- Sprung latch on an outdoor fuse. It holds a knee joint straight until the fuse link melts, then jerks the link's tail out of the tube.
- Datum: the axis of its 12 mm pin; x along the flipper, z up from it.
- Room on the pin: 28 mm between two hubs. A spring coil 21.5 mm long and 20 mm across shares it and drives the free end down with 2.3 N·m.
- Catch on the carrier: 8 mm thick, reaching down from above. Its face stands at x = 44, z = 15, and pushes with up to 120 N.
- Tail: 6.5 mm copper rope that comes down from above, rounds the free end and goes back up. It must be laid in by hand and fall free afterwards.
- Travel 35 degrees, taking up about 70 mm of tail. It ends on a 7 mm round rung of the toggle, the fork that carries the pin. With the latch closed, the rung's axis lies at x = 13.4, z = -11.
- Rain; 3,000 a year.

Because the tail goes out and back, each millimetre of the free end's travel takes up about 1.6 of tail. An arm of about 70 mm therefore gives the 70 mm in 35 degrees, and the rope turns about x = 68.5.

The body is a channel of 2 mm stainless sheet, 27 mm wide. Its ears turn on the pin through 12.3 mm holes and leave 23 mm between them for the coil.

The catch drops into a slot in the top, 11 mm wide, whose front edge at x = 44 is the latch.

Near the end an 11 mm notch is open to one side, so the rope is laid in sideways and leaves the same way. A curl of 6 mm outer radius and 16 mm width finishes the end, and the rope bends round it and not over a cut edge.

It is laser-cut, then the curl is rolled and the ears are folded in simple press tools. A multi-slide works from coil, and 3,000 a year would not pay for its tooling.

The part in OpenSCAD (millimetres):

```openscad
// Flipper.

$fn = 96;

BLADE_T = 8;
JOURNAL_D = 12;
RUNG_R = 3.5;
FLIP_T = 2;
FLIP_W = 27;
FLIP_Z = 13;
FLIP = 35;
LATCH_X = 44;
FLIP_L = 68.5;
CURL_R = 6;
CURL_W = 16;
CURL = 290;
NOTCH_W = 11;
WIRE_D = 2.8;
COIL_R = 8.5;
SPRING_RUNG = [COIL_R + WIRE_D / 2 + RUNG_R, -11];
eps = 0.01;

w = FLIP_W / 2;
top = FLIP_Z + FLIP_T;
edge = atan2(SPRING_RUNG[1], SPRING_RUNG[0]) + asin(RUNG_R / norm(SPRING_RUNG)) + FLIP;
end = [FLIP_L, FLIP_L * tan(edge)];  // this edge lands on the toggle's rung

// Upright outline with its two top corners rounded.
module arch(w, top, bottom, radius) {
    hull() {
        for (x = [radius - w, w - radius])
            translate([x, top - radius]) circle(radius);
        translate([-w, bottom]) square([2 * w, radius]);
    }
}

// Section of a bent strip.
module bent(w, top, thickness, radius) {
    difference() {
        arch(w, top, -top, radius);
        arch(w - thickness, top - thickness, -top - 1, radius - thickness);
    }
}

module rounded_square(size, radius) {
    offset(r = radius) offset(delta = -radius) square(size);
}

module side_profile() {
    difference() {
        union() {
            polygon([[-17, top + eps], [-17, 7], [-9, -5], [0, 0], end, [FLIP_L, top + eps]]);
            circle(10.5);
        }
        circle(JOURNAL_D / 2 + 0.15);
    }
}

module openings() {
    translate([LATCH_X - 14, -(BLADE_T + 3) / 2])
        rounded_square([14, BLADE_T + 3], 1);
    // the tail is laid in from the side, and falls free that way
    translate([FLIP_L - 3 - NOTCH_W, 4.5 - FLIP_W])
        rounded_square([NOTCH_W, FLIP_W], 3);
    translate([FLIP_L - NOTCH_W, -CURL_W / 2 - FLIP_W])
        square([NOTCH_W + eps, FLIP_W]);
}

// Rolled strip, from the top round; a short lead runs into the plate.
module curl_profile(steps = 96) {
    inner = CURL_R - FLIP_T;
    polygon(concat(
        [[-eps, CURL_R]],
        [for (i = [0:steps]) CURL_R * [sin(CURL * i / steps), cos(CURL * i / steps)]],
        [for (i = [steps:-1:0]) inner * [sin(CURL * i / steps), cos(CURL * i / steps)]],
        [[-eps, inner]]
    ));
}

difference() {
    intersection() {
        rotate([90, 0, 90])
            linear_extrude(height = 2 * (FLIP_L + eps), center = true)
                bent(w, top, FLIP_T, 2 * FLIP_T);
        rotate([90, 0, 0])
            linear_extrude(height = 2 * (w + eps), center = true)
                side_profile();
    }
    linear_extrude(height = 2 * FLIP_Z) openings();
}

// the tail runs round this curl
translate([FLIP_L, 0, top - CURL_R])
    rotate([90, 0, 0])
        linear_extrude(height = CURL_W, center = true)
            curl_profile();
```
